Under a positioner's table, a round member joins the table to its slewing ring and passes welding current to sliding contacts.

Radii and angles are from the turning axis.

- Below: the ring's flat top, from 250 to 311 mm radius, with six M20 threads on a 572 mm circle, the first at 30°. Two 12 mm pins stand 15 mm proud on the same circle at 0° and 180°.
- Also below: two copper contacts, 46 mm across, centred at 415 mm radius and pressed up with 300 N each. They run on a face level with the ring's top.
- In the middle: a fixed hood of 245 mm radius reaches up into it.
- Above: four steel channels, 76.2 mm wide, on the diagonals. Screw heads must not stand above its top.
- Load: 22.2 kN with 7.7 kN·m of overturning moment; 800 A.
- Make 60 a year.

Ring and contacts need one flat, bare metal face from 250 to 438 mm radius, and the channels are to be welded on top. A plate ring in S235 does both and conducts well enough over these short paths. It is plasma-cut from 19.05 mm plate, 914 mm outside with a 500 mm bore, which clears the hood by 5 mm.

Welding will distort it, so the lower face is milled afterwards, 3 mm deep out to 890 mm diameter. Ring seat and contact track are thus one surface, with 7 mm to spare outside the contacts.

The remaining 16.05 mm covers the 15 mm pins, which enter 13 mm holes. Six countersunk holes keep the M20 heads flush. Overturning and direct pull put about 12 kN on the worst screw. The nearest countersinks stay about 16 mm from the channels.

CAD program (FreeCAD, mm):

```python
"""Table disc."""

from math import cos, radians, sin

import FreeCAD as App
import Part
from FreeCAD import Vector


def polar(radius, angle, centre=(0, 0)):
    return (centre[0] + radius * cos(radians(angle)), centre[1] + radius * sin(radians(angle)))


def circle_of(count, radius, first=0, centre=(0, 0)):
    return [polar(radius, first + 360 * k / count, centre) for k in range(count)]


DISC_T = 19.05
SEAT_DEPTH = 3  # the lower face is milled this deep after welding
DISC_D, DISC_BORE = 914, 500
DISC_SEAT_D = 890  # one milled face is the ring's seat and the copper contacts' track
TABLE_PCD = 572
TABLE_SCREWS = circle_of(6, TABLE_PCD / 2, 30)
TABLE_DOWELS = circle_of(2, TABLE_PCD / 2)
TABLE_DOWEL_HOLE = 13
COUNTERSINK = {5: (11.2, 3), 12: (26.88, 8), 16: (33.6, 10), 20: (40.3, 12)}  # ISO 10642
CLEARANCE = {4: 4.5, 5: 5.5, 6: 6.6, 10: 11, 12: 13.5, 14: 15.5, 16: 17.5, 20: 22}


def at_height(points, z):
    return [Vector(x, y, z) for x, y in points]


disc = Part.makeCylinder(DISC_D / 2, DISC_T)
disc = disc.cut(Part.makeCylinder(DISC_BORE / 2, DISC_T + 2, Vector(0, 0, -1)))
disc = disc.cut(Part.makeCylinder(DISC_SEAT_D / 2, SEAT_DEPTH))

for p in at_height(TABLE_DOWELS, -1):
    disc = disc.cut(Part.makeCylinder(TABLE_DOWEL_HOLE / 2, DISC_T + 2, p))

screw_r = CLEARANCE[20] / 2
sink_r = COUNTERSINK[20][0] / 2
sink_depth = sink_r - screw_r  # 90 degree countersink
for p in at_height(TABLE_SCREWS, -1):
    disc = disc.cut(Part.makeCylinder(screw_r, DISC_T + 2, p))
for p in at_height(TABLE_SCREWS, DISC_T - sink_depth):
    disc = disc.cut(Part.makeCone(screw_r, sink_r, sink_depth, p))

result = disc.removeSplitter()
Part.show(result)
```
